A 1.7 kg servo motor drives a robot's shoulder joint by a toothed belt, and it needs a mounting that also tensions the belt. Measure from the motor's axis, x level and y up. The joint's axis lies 140 mm away, 39° above the x direction. The casting offers a milled face with M5 threads at (±39, ±16) mm, round a window 65 mm square through which the motor hangs. The motor's flange is 60 mm square, with a 50 mm pilot 2.4 mm high and four M4 threads on a 70 mm circle, on the diagonals. The motor must shift 1.5 mm either way along the belt. The belt works with 200 N at peak, besides its tension. The space is dry. One is fitted per arm, 200 a year.

The part has to be flat, stiff and adjustable in one slanting direction, which a laser cuts as easily as a straight one. I use 4 mm mild steel, zinc plated. It is thicker than the motor's 2.4 mm pilot, so a plain 50.3 mm hole centres the motor.

Four lobes reach the motor's screws, and two ears on each side reach the casting's threads. Each ear has a slot 5.5 mm wide with 3 mm between its end centres, turned to the belt's 39°. The motor therefore slides straight toward or away from the joint, 1.5 mm each way. Level slots would need 1.5 / cos 39° = 1.9 mm each way for the same change of the belt.

The ears have a radius of 8 mm, which leaves 3.75 mm of steel beyond the slots' ends. The plate is 94 mm wide, so it bridges the 65 mm window with its screws on solid metal.

CAD program (CadQuery, mm):

```python
"""J2 motor plate, for the shoulder joint. The origin lies on the motor's axis, in the face that meets the motor; z points toward the belt and y down, so the belt's 39° is negative here."""

import math
import cadquery as cq

clear = {4: 4.5, 5: 5.5}
pilot = 50
circle = 70
bolts = 4
thread = 4
plate = 4
plate_thread = 5
lobe_r = 6.5
ear_r = 8
ear = 39
ears = (-16, 16)  # a key reaches its screws past the slanting belt
belt_take_up = 3
shoulder_slant = 39


def polar(r, angle, centre=(0, 0)):
    return centre[0] + r * math.cos(math.radians(angle)), centre[1] + r * math.sin(math.radians(angle))


def outline(circles):
    """The closed band that runs anticlockwise round circles (x, y, r)."""
    leave = [math.degrees(math.atan2(by - ay, bx - ax) - math.acos((ra - rb) / math.hypot(bx - ax, by - ay)))
             for (ax, ay, ra), (bx, by, rb) in zip(circles, circles[1:] + circles[:1])]
    x, y, r = circles[-1]
    band = cq.Workplane("XY").moveTo(*polar(r, leave[-1], (x, y)))
    for (x, y, r), start, end in zip(circles, leave[-1:] + leave[:-1], leave):
        turn = (end - start) % 360
        band = band.lineTo(*polar(r, start, (x, y))).threePointArc(polar(r, start + turn / 2, (x, y)), polar(r, end, (x, y)))
    return band.close()


def plate_slots(centre=(0, 0)):
    return [(centre[0] + side * ear, centre[1] + along) for side in (-1, 1) for along in ears]


def plate_outline(ears):
    """A motor plate: four lobes for the motor's screws and two ears on either side."""
    lobe = circle / 2 / math.sqrt(2)
    half = [(lobe, -lobe, lobe_r), *((ear, along, ear_r) for along in ears), (lobe, lobe, lobe_r)]
    return half + [(-x, y, r) for x, y, r in reversed(half)]


belt_angle = -shoulder_slant
longer = 0

piece = (
    outline(plate_outline((ears[0], ears[1] + 1.25 * longer)))
    .extrude(plate)
    .faces(">Z").workplane(origin=(0, 0, 0))
    .hole(pilot + 2 * 0.15)
    .polarArray(circle / 2, 180 / bolts, 360, bolts)
    .hole(clear[thread])
    .pushPoints(plate_slots((0, longer / 2)))
    .slot2D(belt_take_up + longer + clear[plate_thread], clear[plate_thread], belt_angle)
    .cutThruAll()
)

result = piece
```
